- Two of these shut a small flap door against a soft foam seal; a drawer pushes the door open.
- Datum: the hinge axis, horizontal, at the door's lower edge.
- Hinge pin: 3 mm, with 17 mm of it free beside the door's lug.
- Door: its back lies 3 mm in front of the axis when shut and reaches 4.5 mm below it. It turns 90° to open.
- Fixed frame: a wall 5.5 mm behind the axis, with a blind hole of 1.5 mm, 4 deep, 2.5 mm above the axis.
- Torque of each spring: at least 20 N mm shut, at most 70 N mm open, as the drawer must overcome it.
- 100,000 openings, in a dry and dark place.
- 400 a year.

A torsion spring on the hinge pin itself needs no extra room. I coil it from 0.9 mm stainless spring wire at 5 mm mean diameter. The bore is 4.1 mm, which still clears the 3 mm pin when the spring winds up and shrinks.

With 14.07 turns the rate is E d⁴ / (10.8 D n) = 190,000 x 0.656 / (10.8 x 5 x 14.07) = 164 N mm a turn. Wound up by 51° as it is fitted, it gives 23 N mm on the shut door, and 64 N mm at 90° more. Fewer turns would make that rise steeper. At 1 mm pitch the body is 15 mm long, within the 17.

One straight leg runs 9 mm back and ends 3.5 mm deep in the frame's blind hole. The other is 4 mm long. Once fitted, it runs down behind the door and pushes its lower edge forward, which shuts the top.

The model shows the spring's free shape, for the maker: the door leg points 65° forward of straight down. Made with that leg straight down, it would give nothing on the shut door, where 20 N mm are needed, and only 34 N mm on the open one.

Play takes up 14° of the 65°, and leaves the 51°. Under load the coil shifts 0.5 mm on the pin. The door leg then has 0.6 mm to go to the door, on its 4 mm, and the frame leg 0.8 mm to the top of its hole, on its 9 mm: 9° and 5°.

The open stress is 32 x 64 / (π x 0.9³) = 894 MPa, about 1,030 at the inside of the coil. That is high for 100,000 cycles, so the life has to be tested.

The model, in CadQuery:

```python
"""Door spring in its free shape: x runs along the hinge axis, y to the back. The shut door presses its leg back."""

import math

import cadquery as cq

UP = (0, 0, 1)
BACK = (0, 1, 0)
RIGHT = (1, 0, 0)
COIL_WIRE = 0.9
COIL_R = 2.5
COIL_TURNS = 14
COIL_PITCH = 1
COIL_LEGS = (9, 4)  # in the sill, on the door
COIL_WIND = 65  # degrees from straight down forward to the free door leg; play takes up 14 of them
COIL_L = (COIL_TURNS + 0.25 - COIL_WIND / 360) * COIL_PITCH

coil = cq.Wire.makeHelix(COIL_PITCH, COIL_L, COIL_R).moved(cq.Location(cq.Plane((0, 0, 0), UP, RIGHT)))
start, end = coil.positionAt(0), coil.positionAt(1)
wind = math.radians(COIL_WIND)
door = cq.Vector(0, -math.sin(wind), -math.cos(wind))
tips, knee = (start + cq.Vector(BACK) * COIL_LEGS[0], end + door * COIL_LEGS[1]), 1.5

sill_leg = cq.Edge.makeBezier([tips[0], (start + tips[0]) * 0.5, start - coil.tangentAt(0) * knee, start])
door_leg = cq.Edge.makeBezier([end, end + coil.tangentAt(1) * knee, (end + tips[1]) * 0.5, tips[1]])
way = cq.Wire.assembleEdges([sill_leg, *coil.Edges(), door_leg])

spring = (
    cq.Workplane("XZ", origin=tips[0].toTuple())
    .circle(COIL_WIRE / 2)
    .sweep(way, transition="transformed")
)

result = spring
```
